The steering of a driverless truck must end at 95° to each side, even if its motor keeps pushing. A dog on the steered gear then runs against this part, one for each direction (1200 a year).

Datum: the underside of a fixed 19 mm plate.
- The part hangs from the plate, 118 mm from the steering axis, at a 13.5 mm hole. The hole may be placed round that circle to suit.
- The dog passes 21.3 to 34.0 mm below the plate, at radii of 108 to 123 mm.
- The gear's upper face turns 34.0 mm below the plate.
- A fixed bearing ring fills the space inside a radius of 107 mm.
- The motor can press with 457 N m about the steering axis.

A round post needs no alignment: whichever way it is turned, the dog meets the same face. I turn it from free-cutting steel, 20 mm in diameter, tap it M12 right through and hold it with a screw from above the plate.

The diameter leaves 1 mm to the bearing ring. The length of 32.5 mm ends 1.5 mm above the gear and overlaps the dog by 11 mm.

The motor's 457 N m makes 3.9 kN at a radius of 118 mm. This acts about 27 mm below the plate, so the post sees 105 N m. Counted as a plain tube of 20 x 12 mm, that is 105 000/684 = 154 MPa, which this steel bears. The ends have 0.5 mm chamfers, and zinc protects the outside.

The part in CadQuery (millimetres):

```python
"""Stop post. Its lower end is at z = 0, and the plate's underside at z = 32.5."""

import cadquery as cq

GEAR_FACE = 22
RING_Z = 278
SLEW_HEIGHT = 37
SLEW_SEAT = 3
SLEW_Z = RING_Z + GEAR_FACE
DRIVE_PLATE_Z = SLEW_Z + SLEW_HEIGHT - SLEW_SEAT
STOP_D = 20
SENSOR_GAP = 1.5
ANGLE_Z = SLEW_Z + SENSOR_GAP

result = (
    cq.Workplane("XY")
    .circle(STOP_D / 2)
    .extrude(DRIVE_PLATE_Z - ANGLE_Z)
    .edges("%CIRCLE")
    .chamfer(0.5)
    .faces(">Z")
    .workplane(origin=(0, 0, 0))
    .hole(12)
)
```
